Under the nose of a small robot car a loose 14 mm steel ball rolls on the floor. This piece keeps it from falling out when the car is picked up, and guides it sideways. Pupils must be able to pull the piece off with 15 to 20 N, clean out the hair, and snap it back.

With the floor as z = 0 and the ball's upright axis as centre: the ball's centre is at z = 7. Above it is a fixed plug, hollowed beneath to seat the ball's top, 14.28 mm across from z = 10.2 up to a 17.4 mm flange whose underside is at z = 13.5. The plug carries two opposite barbs, 2.4 mm wide, from z = 10.4 to 12, standing out 0.5 mm with sloped flanks, 45 degrees on the upper side.

The plug takes the car's weight. A 2 mm mat edge pushes the ball sideways with about 1.3 N, and must reach the ball first. 2,000 a year.

Repeated snapping calls for a material that bends without tiring, so this is a polypropylene moulding.

It is a ring with a 14.4 mm bore and 1.1 mm wall. The ball drops in from above, and a lip with a 13.4 mm opening keeps it. The lip's edge is at z = 4.5, well above a 2 mm mat.

A plain ring would be too stiff to pass the barbs. Two slits beside each barb, 1 mm wide and open at the top, free an arm 5 mm wide. Each arm has a window for its barb. To come off, the arm's bridge must spring out 0.44 mm over 4.7 mm of length. That strains it by at most 1.5 x 1.1 x 0.44 / 4.7² = 3.3%, which polypropylene bears. With a modulus of 1,300 MPa and a rigid foot it would take about 9.2 N.

But the foot is not rigid. Below the slits stands 2.8 mm of ring, which twists where it crosses each 1 mm slit. With a torsion constant of 0.94 mm⁴ and a shear modulus of 460 MPa, 9.2 N acting 6.1 mm above its middle turns it by 9.2 x 6.1 x 1 / (2 x 460 x 0.94) = 0.065 rad, which lets the bridge out by another 0.40 mm. So 0.44 mm takes only 9.2 x 0.44 / (0.44 + 0.40) = 4.8 N; on a 45 degree flank with friction of 0.3 that becomes 9 N an arm, 18 N for both.

That is why the slits start as high as z = 7.3. From z = 6.2 the arm would be 5.8 mm long and strained by only 2.2%, but it would stand on 1.7 mm of ring, and the same sum gives about 8 N, half of what the cage needs. The lower end of the bore lies below the slits, at z = 5.8. At z = 6.9, close under the slits, it would leave the ball 0.04 mm of room all round instead of 0.14, and could jam it. The rest of the ring gives a little too, so pull a first moulding off with a spring balance; still shorter slits would stiffen it.

CAD program (build123d, mm):

```python
"""Caster cage. The ball drops in from above, and the lip keeps it. Two sprung arms hook over the plug's barbs. The floor is z = 0."""

import math
from build123d import *

PLATE_Z = 15
DRAFT = 1
LEAD_IN = 0.3
BALL_D = 14
BALL_PLAY = 0.4
CAGE_D = 16.6
FLANGE_T = 1.5
CAGE_LIP_Z, CAGE_LIP_D, CAGE_LIP_W = 4.5, 13.4, 0.7  # the ball meets a mat's edge before the cage does
BARB_Z = 12
BARB_W = 2.4
BARB_L = 1.6
ARM_W, SLIT_W, SLIT_Z = 5, 1, 7.3  # the cage's two sprung arms; the ring left under the slits must not twist too easily
BORE_Z = 5.8  # the bore's lower end; any higher, and the lip's slope would crowd the ball
SLOPE = math.tan(math.radians(DRAFT))
CORE_SLOPE = 0.6 * SLOPE


def turned(points):
    """The solid of revolution about z of an outline of (radius, z)."""
    with BuildPart() as part:
        with BuildSketch(Plane.XZ):
            Polygon(*points, align=None)
        revolve(axis=Axis.Z)
    return part.part


def cage_openings(reach):
    """On +y: the window for a barb, and a slit on each side of its arm."""
    with BuildPart() as openings:
        with BuildSketch(Plane.XZ):
            with Locations((0, BARB_Z)):
                Rectangle(BARB_W + 0.4, BARB_L + 0.2, align=(Align.CENTER, Align.MAX))
            with Locations(*[(side * (ARM_W + SLIT_W) / 2, SLIT_Z) for side in (-1, 1)]):
                Rectangle(SLIT_W, PLATE_Z - FLANGE_T - SLIT_Z, align=(Align.CENTER, Align.MIN))
        extrude(amount=-reach)
    return openings.part


top, bore, lip, flank = PLATE_Z - FLANGE_T, (BALL_D + BALL_PLAY) / 2, CAGE_LIP_D / 2, CAGE_D / 2 - 0.1
inside = [(bore + LEAD_IN, top), (bore, top - 0.5), (bore - CORE_SLOPE * (top - 0.5 - BORE_Z), BORE_Z), (lip, CAGE_LIP_Z)]
outside = [(lip + CAGE_LIP_W, CAGE_LIP_Z), (flank, CAGE_LIP_Z + flank - lip - CAGE_LIP_W), (CAGE_D / 2, top)]
openings = cage_openings(CAGE_D)
with BuildPart() as cage:
    add(turned(inside + outside))
    with PolarLocations(0, 2):
        add(openings, mode=Mode.SUBTRACT)

result = cage.part
```
